- Keeps a shallow sheet-steel door, 886 x 386 x 1.6, flat against its foam seal. Two per door, each on the line from a hinge to a lock; 2,000 a year.
- Datum: the door's inside face at mid-length; y towards the hinges.
- The hinge leaf's foot, 40 wide and 5 thick, lies on the door from y 367. Its neck rises from the door at y 396 and should be supported there.
- The lock is at y -396, with a nut 27 across flats.
- Two cross braces join the pair at y ±200.
- Nearest part in front of the stiffeners: 45 from the door's inside. Between the two, the handles of the shrouds come to 25 from it.
- The foam pushes 74 N in all, 37 N on each stiffener, over 833 between hinge and lock. It is squeezed only 1.6, so bowing must stay well below that.
- On the lower one a door stay pulls up to 325 N at y 200, 38 from the door's face and 53 below the stiffener's middle.

A hat section gives the most stiffness for little weight, and its two brims lie flat on the door for spot welds. It is folded from 1 mm DC01: 20 high, 50 across the crown, 74 over the brims. That has about 7,100 mm⁴, so the foam bows it 5 x 37 x 833³ / (384 x 210,000 x 7,100) = 0.2 mm, small beside a squeeze of 1.6.

The hat is open below, so it straddles the hinge leaf's foot with at least 3.5 to spare on each side. At 770 long it butts against the leaf's neck at y 396, where the two are welded, and the hinge's pull goes straight into the stiffener. The other end stops at y -374, over 6 clear of the lock's nut.

The flat crown also gives the stay's lug a seat on the lower stiffener. The stay pulls beside the section and would twist it, which the brace at y 200 resists. The 1 mm crown under that lug is the weak spot; to be tested.

The part in build123d (millimetres):

```python
"""Door stiffener. x runs along it towards the hinges, and z away from the door.

The origin is the stiffener's own middle, which lies at y 11 on the door's inside face.
"""

from build123d import *

THIN = 1  # thickness of the sheet
STIFFENER_LENGTH = 770
STIFFENER_WIDTH = 74
STIFFENER_CROWN = 50
STIFFENER_HIGH = 20


def folded(points, thickness):
    """Section of a sheet with square bends. One face runs through the points; the metal lies to its left."""
    line = [Vector(*p) for p in points]
    ways = [(b - a).normalized() for a, b in zip(line, line[1:])]
    left = [Vector(), *(Vector(-w.Y, w.X) * thickness for w in ways), Vector()]
    other = [p + a + b for p, a, b in zip(line, left, left[1:])]
    with BuildSketch(mode=Mode.PRIVATE) as section:
        Polygon(*line, *other[::-1], align=None)
        for near, far, a, b in zip(line[1:], other[1:], ways, ways[1:]):
            inner, outer = (far, near) if a.cross(b).Z > 0 else (near, far)
            fillet(section.vertices().sort_by_distance(inner)[0], thickness)
            fillet(section.vertices().sort_by_distance(outer)[0], 2 * thickness)
    return section.sketch


def hat(width, crown, high, thickness):
    """A hat section that stands on its brims."""
    half = [(width / 2, 0), (crown / 2 - thickness, 0), (crown / 2 - thickness, high - thickness)]
    return [*((-x, y) for x, y in half), *half[::-1]]


STIFFENER_SECTION = hat(STIFFENER_WIDTH, STIFFENER_CROWN, STIFFENER_HIGH, THIN)

with BuildPart() as stiffener:
    with BuildSketch(Plane.YZ):
        add(folded(STIFFENER_SECTION, THIN))
    extrude(amount=STIFFENER_LENGTH / 2, both=True)

result = stiffener.part
```
